At its free end, the main brush of a robot vacuum turns in this small bearing, which the user lifts out together with the brush. Datum: the brush's axis, z0 at the bearing's face toward the brush, mm.
1. A Ø3 stainless pin, fixed in the brush, reaches to z5.5.
2. The brush's end flange turns at z−0.7.
3. The housing holds the bearing in a Ø12.1 saddle, open below, between z5 and z7. A cradle closes it from underneath.
4. An end stop stands at z7.4.
5. 1,300 rpm with about 2.5 N; up to 10 N when the brush jams.
6. Hair and grit arrive from the brush's side; nobody will oil it.
7. 100,000 a year.

Acetal runs dry on steel, so the bearing needs neither bush nor oil. In use the pin presses with 2.5 / (3 × 5.5) = 0.15 MPa at 0.2 m/s, which is a light duty.

The outside is 12 mm across, an easy drop into the saddle, and 7.2 mm long, 0.2 mm short of the stop. The bore is blind: a 1 mm end wall closes it, so hair can enter only past the flange. It tapers from 3.36 to 3.22 mm, which frees the core and leaves the pin running clearance everywhere.

A solid plug of that size would sink and pull the bore out of round. I therefore core it from the far end into two thin tubes, an inner one for the pin and an outer one for the saddle. A 2 mm disc on the brush's side joins them.

The part in CadQuery (millimetres):

```python
"""Roller bearing cap."""

import cadquery as cq

# The section through corners (r, z), revolved about an upright axis.
result = (
    cq.Workplane("XZ")
    .polyline([
        (1.68, 0), (6, 0), (6, 7.2), (4.6, 7.2), (4.5, 2),
        (3.1, 2), (3, 7.2), (0, 7.2), (0, 6.2), (1.61, 6.2),
    ])
    .close()
    .revolve(360, (0, 0, 0), (0, 1, 0))
)
```
